A PCI Express card needs its standard full-height end plate: 18.42 mm wide, 0.86 thick and 120 mm long below the slotted tab for the chassis screw, whose underside lies 100.36 mm from the end of the board's lug. Let x run from the board's top edge (lug at 64.4), y from its front edge and z from its component side: the plate's outer face is at y = -1.9 and spans z = -2.9 to 15.52. Two port collars pass through at x = 23.5 and 41.5, each 14.6 wide from z = 0.2 to 9.75, and their ground fingers need an edge 0.25 outside that; under each, a latch 5 wide must be stopped at z = -0.7. Lamp tips of 1.6 mm come through at x = 12.3 and 52.7, z = 5, 8 and 11, M3 screws come down through the 1.57 mm board at x = 5.7 and 59.6, y = 7.3, with 2.67 mm of room below it, and server air, which enters at up to 55 °C, leaves through the plate up to 15 °C warmer; 100,000 a year.

The standard fixes the outline, and 100,000 flat, bent plates a year suit a progressive die. I choose DC01 steel, which bends at a 0.45 mm inside radius, with nickel plating for rust and ground contact. The cut edges are brushed to R0.2 first, since hands grip the plate.

Each port window is 15.1 x 10.05 mm, with a 5.5 mm wide dip in its sill at z = -0.7 as the latch's stop. The windows leave slender strips, so a flange is bent inward along the upper edge.

Two ears, 8 mm wide, fold under the board. Sheet of 0.86 mm holds under two turns of M3, so the holes are drawn into collars 1 mm deeper, for 3.7 turns. Relief notches at the bends keep the face from tearing.

Nineteen hexagonal vents, 4.15 mm across flats at 5.1 mm pitch, fill the free areas. The 0.95 mm webs between them are just wider than the sheet is thick, so the punch doesn't distort them. The relief notch beside the ear sets the place of the fifteen vents at the tab's end: the nearest, at x = 3, z = 2.1, leaves a web of 1.16 mm there. With the group 1 mm nearer the tab, that web would be only 0.66 mm, less than the sheet's thickness. Lamp holes are 2.1 mm.

CAD program (CadQuery, mm):

```python
"""Bracket."""

from math import cos, radians, sin, tan
import cadquery as cq

BOARD_T = 1.57
LUG_H = 64.4
SCREWS = [(5.7, 7.3), (59.6, 7.3)]
BRACKET_T, BRACKET_R, BRACKET_L, BRACKET_W = 0.86, 0.45, 120, 18.42
FACE_Y, FACE_LOW, TAB_X = -1.9, -2.9, LUG_H - 100.36
FACE_TOP, FACE_MID, FACE_IN, TIP_X = FACE_LOW + BRACKET_W, FACE_LOW + BRACKET_W / 2, FACE_Y + BRACKET_T, TAB_X + BRACKET_L
BRACKET_BEND = BRACKET_R + BRACKET_T
BRACKET_EDGE = 0.2  # the cut edges are brushed round on both faces
FOOT_W, SHOULDER_X = 10.2, 72.8
TAB_L, TAB_TOP, TAB_LOW, TAB_STEP_X = 11.43, FACE_TOP - 2.54, FACE_TOP - 21.59, -32.6
TAB_SLOT_W, TAB_SLOT_Y, TAB_NOTCH_W, TAB_NOTCH_L, TAB_NOTCH_Z = 4.42, FACE_Y - 5.08, 3, 2.5, 4.6
FLANGE_X, FLANGE_Y, BEND_RELIEF = (-30.3, 62.3), 1.3, 1.1
EAR_W, EAR_Y, COLLAR_H = 8, 11.5, 1  # tapped ears under the board, 3.7 turns of M3
PILOT_D, PILOT_X, MARK_D, MARK_X = 4.8, 71.2, 1.3, -32.8
VENT_AF, VENT_PITCH, VENT_Z = 4.15, 5.1, 6.55  # webs between vents no narrower than the sheet is thick
VENT_ROW = VENT_PITCH * cos(radians(30))
VENTS = [(-17.4 + (i + (row == 0) / 2) * VENT_PITCH, VENT_Z + row * VENT_ROW) for row in (-1, 0, 1) for i in range(5)]  # 1.16 clear of the ear's relief notch
VENTS += [(60.5 + i * VENT_PITCH / 2, VENT_Z + row * VENT_ROW) for i, row in ((-1, 0), (1, 0), (0, -1), (0, 1))]
WINDOW_GAP, LAMP_HOLE = 0.25, 2.1  # the window's gap to the collar's band
STOP_W, STOP_Z = 5.5, -0.7  # a dip in the window's sill, on which the latch tongue stops
PORT_X = (41.5, 23.5)
CAGE_W = 14
CAGE_H = 8.95
CAGE_T = 0.25
STANDOFF = 0.25
CAGE_TOP = STANDOFF + CAGE_H + 2 * CAGE_T
BAND_T = 0.05
GUIDE_X = (52.7, 12.3)
LAMP_Z = (5, 8, 11)


def mirrored(half, about=0):
    """An outline from the corners of its right half."""
    return [(about + side * a, *rest) for side in (1, -1) for a, *rest in half[::side]]


def prism(corners, plane, start, end):
    """Extrudes a polygon between two offsets of a plane; a corner's third number is its radius."""
    section = cq.Workplane(plane).workplane(offset=start)
    points = [cq.Vector(*c[:2]) for c in corners]
    for i, (point, corner) in enumerate(zip(points, corners)):
        radius = corner[2] if len(corner) == 3 else 0
        back = (points[i - 1] - point).normalized()
        ahead = (points[(i + 1) % len(points)] - point).normalized()
        half = back.getAngle(ahead) / 2
        reach = radius / tan(half)
        first = point + back * reach
        section = section.lineTo(first.x, first.y) if i else section.moveTo(first.x, first.y)
        if radius:
            middle = point + (back + ahead).normalized() * (radius / sin(half) - radius)
            section = section.threePointArc(middle, point + ahead * reach)
    return section.close().extrude(end - start)


def polar(r, angle):
    return r * cos(radians(angle)), r * sin(radians(angle))


EAR_ROOT, FLANGE_ROOT, TAB_ROOT = -BOARD_T + BRACKET_R, FACE_TOP - BRACKET_BEND, TAB_X + BRACKET_R
TAB_END = FACE_IN - TAB_L


def face_corners():
    """The bracket's face in (x, z), up to where its bends begin."""
    step, r, foot = (BRACKET_W - FOOT_W) / 2, BRACKET_T / 2, SHOULDER_X + (BRACKET_W - FOOT_W) / 2
    low, high = EAR_ROOT + r, FLANGE_ROOT - r
    ears = [p for x, _ in SCREWS for a, b in [(x - EAR_W / 2, x + EAR_W / 2)] for p in (
        (a - BEND_RELIEF, FACE_LOW, r), (a - BEND_RELIEF, low, r), (a, low, r - 0.05), (a, EAR_ROOT),
        (b, EAR_ROOT), (b, low, r - 0.05), (b + BEND_RELIEF, low, r), (b + BEND_RELIEF, FACE_LOW, r))]
    a, b = FLANGE_X
    return [(TAB_ROOT, TAB_LOW), (TAB_STEP_X, TAB_LOW, 1), (TAB_STEP_X + FACE_LOW - TAB_LOW, FACE_LOW, 1), *ears,
            (SHOULDER_X, FACE_LOW, 1), (foot, FACE_LOW + step, 1), (TIP_X, FACE_LOW + step, 1.5), (TIP_X, FACE_TOP - step, 1.5),
            (foot, FACE_TOP - step, 1), (SHOULDER_X, FACE_TOP, 1), (b + BEND_RELIEF, FACE_TOP, r), (b + BEND_RELIEF, high, r),
            (b, high, r - 0.05), (b, FLANGE_ROOT), (a, FLANGE_ROOT), (a, high, r - 0.05), (TAB_STEP_X + high - TAB_TOP, high, r),
            (TAB_STEP_X, TAB_TOP, r), (TAB_ROOT, TAB_TOP)]


def tab_corners():
    """The top tab in (y, z) past its bend, with the slot for the chassis screw."""
    root, w, n = FACE_Y - BRACKET_R, TAB_SLOT_W / 2, TAB_NOTCH_W / 2
    return [(root, TAB_TOP), (TAB_END, TAB_TOP, 1.9), (TAB_END, TAB_NOTCH_Z + n, 1), (TAB_END + TAB_NOTCH_L, TAB_NOTCH_Z + n, 1),
            (TAB_END + TAB_NOTCH_L, TAB_NOTCH_Z - n, 1), (TAB_END, TAB_NOTCH_Z - n, 1), (TAB_END, TAB_LOW, 1.9), (TAB_SLOT_Y - w, TAB_LOW, 0.8),
            (TAB_SLOT_Y - w, FACE_LOW + w, w - 0.1), (TAB_SLOT_Y + w, FACE_LOW + w, w - 0.1), (TAB_SLOT_Y + w, TAB_LOW, 0.8), (root, TAB_LOW)]


def flap(a, b, root, end, radius):
    """A flange or ear in (x, y) past its bend."""
    return [(a, root), (a, end, radius), (b, end, radius), (b, root)]


FLAP_Y = FACE_IN + BRACKET_R
FLANGE = flap(*FLANGE_X, FLAP_Y, FLANGE_Y, 1.2)
EARS = [flap(x - EAR_W / 2, x + EAR_W / 2, FLAP_Y, EAR_Y, 2) for x, _ in SCREWS]
WINDOW_X, SILL_Z, LINTEL_Z = CAGE_W / 2 + CAGE_T + BAND_T + WINDOW_GAP, STANDOFF - BAND_T - WINDOW_GAP, CAGE_TOP + BAND_T + WINDOW_GAP
WINDOW_SIDE = [(STOP_W / 2, STOP_Z), (STOP_W / 2 + SILL_Z - STOP_Z, SILL_Z), (WINDOW_X, SILL_Z), (WINDOW_X, LINTEL_Z)]
WINDOWS = [mirrored([(*p, 0.45) for p in WINDOW_SIDE], x) for x in PORT_X]
VENT = [(*polar(VENT_AF / 2 / cos(radians(30)), 30 + 60 * k), 0.3) for k in range(6)]
LAMPS = [(x, z) for x in GUIDE_X for z in LAMP_Z]


def elbow(centre, angle, plane, start, end):
    """A square bend: a quarter ring from that angle on, extruded between two offsets of a plane."""
    inner, outer = ([polar(radius, angle + turn) for turn in (0, 45, 90)] for radius in (BRACKET_R, BRACKET_BEND))
    return (
        cq.Workplane(plane)
        .workplane(offset=start)
        .center(*centre)
        .moveTo(*inner[0])
        .threePointArc(inner[1], inner[2])
        .lineTo(*outer[2])
        .threePointArc(outer[1], outer[0])
        .close()
        .extrude(end - start)
    )


def cut_edges(faces, thickness):
    """The edges in which the cut faces of a sheet meet its two skins."""
    across = lambda edge: abs(edge.Length() - thickness) < 0.001
    return [edge for face in faces if any(map(across, face.Edges())) for edge in face.Edges() if not across(edge)]


t, r = BRACKET_T, BRACKET_R
bracket = prism(face_corners(), "XZ", -FACE_IN, -FACE_Y)
for window in WINDOWS:
    bracket = bracket.cut(prism(window, "XZ", -FACE_IN, -FACE_Y))
vent = prism(VENT, "XZ", -FACE_IN, -FACE_Y)
for x, z in VENTS:
    bracket = bracket.cut(vent.translate((x, 0, z)))
for d, places in ((LAMP_HOLE, LAMPS), (PILOT_D, [(PILOT_X, FACE_MID)]), (MARK_D, [(MARK_X, FACE_MID)])):
    bracket = bracket.cut(cq.Workplane("XZ", origin=(0, FACE_IN, 0)).pushPoints(places).circle(d / 2).extrude(t))

bracket = (
    bracket
    .union(elbow((TAB_ROOT, FACE_Y - r), 90, "XY", TAB_LOW, TAB_TOP))
    .union(prism(tab_corners(), "YZ", TAB_X - t, TAB_X))
    .union(elbow((FLAP_Y, FLANGE_ROOT), 90, "YZ", *FLANGE_X))
    .union(prism(FLANGE, "XY", FACE_TOP - t, FACE_TOP))
)
for ear in EARS:
    bracket = bracket.union(elbow((FLAP_Y, EAR_ROOT), 180, "YZ", ear[0][0], ear[-1][0]))
    bracket = bracket.union(prism(ear, "XY", -BOARD_T - t, -BOARD_T))
bracket = bracket.newObject(cut_edges(bracket.faces().vals(), t)).fillet(BRACKET_EDGE)

# drawn collars, M3
collars = cq.Workplane("XY", origin=(0, 0, -BOARD_T)).pushPoints(SCREWS).circle((3 + t) / 2).extrude(-(t + COLLAR_H))
bores = cq.Workplane("XY", origin=(0, 0, -BOARD_T)).pushPoints(SCREWS).circle(1.5).extrude(-(t + COLLAR_H))

result = bracket.union(collars).cut(bores)
```
